Two slotted machine modules stand face to face and must be pulled together without drilling them. A two-piece clamp lies inside the facing slots; you design the piece under the screw's head.

Each slot has a 6 mm mouth, 2 mm lips, and behind them a space 10.5 mm wide that ends 5.5 mm from the face. The other piece has an M3 thread along the slots and a ramp at 60 degrees to the plane across the screw. Your piece slides on that ramp. The screw is M3 x 25, tightened to 0.6 N m, about 1,000 N, and its head bears 17 mm from the clamp's middle.

As the screw tightens, the pieces move apart across the joint, 0.15 mm each from centre, with some reserve for tolerance. The joint must hold 50 N along the slots by friction. Pupils undo it often. 2,500 a year.

This piece has to hook behind the lips of both slots, yet pull on only one of them when the ramp pushes it sideways. A waisted section does that: a 5.8 mm neck for the 6 mm mouths and a head 10 mm wide and 2.7 mm thick at each side. The heads lie 4.3 mm apart, against 4 mm over the two lips, which gives the 0.15 mm of shift.

The section is constant, so I extrude it in 6063-T6, then mitre one end at 60 degrees and drill it. The square end lies 17 mm from the middle, where the screw's head bears.

The hole is 4 mm for the M3 screw and sits 0.35 mm off centre, against the direction in which the piece moves. A centred hole would meet the screw sooner and leave less reserve.

With friction I expect about 790 N of clamping from 1,000 N in the screw. At a friction of only 0.15, between the modules and again on the lips, that holds 237 N, over four times the need.

The model, in build123d:

```python
"""Plain wedge."""

from build123d import *

LIP = 2
NUT_W = 10
WEDGE_L, WEDGE_RAMP, WEDGE_SHIFT = 17, 60, 0.15  # 1000 N in the screw clamp with 790 N
WEDGE_WAIST, WEDGE_HEAD = 5.8, 2.7
WEDGE_HOLE, WEDGE_HOLE_AT = 4, -0.35  # off centre, which leaves 0.55 to take up
CUT = Mode.SUBTRACT


def wedge_section():
    """The waisted connector: a head for each of two facing slots."""
    neck = LIP + WEDGE_SHIFT
    with BuildSketch() as section:
        Rectangle(WEDGE_WAIST, 2 * neck + WEDGE_HEAD)
        with GridLocations(0, 2 * neck + WEDGE_HEAD, 1, 2):
            RectangleRounded(NUT_W, WEDGE_HEAD, 0.4)
    return section.sketch


hole = WEDGE_HOLE
at = WEDGE_HOLE_AT

with BuildPart() as part:
    extrude(wedge_section(), amount=WEDGE_L, both=True)
    split(bisect_by=Plane.XY.rotated((-WEDGE_RAMP, 0, 0)), keep=Keep.TOP)
    with Locations((0, at)):
        Cylinder(hole / 2, 2 * WEDGE_L, mode=CUT)

result = part.part
```
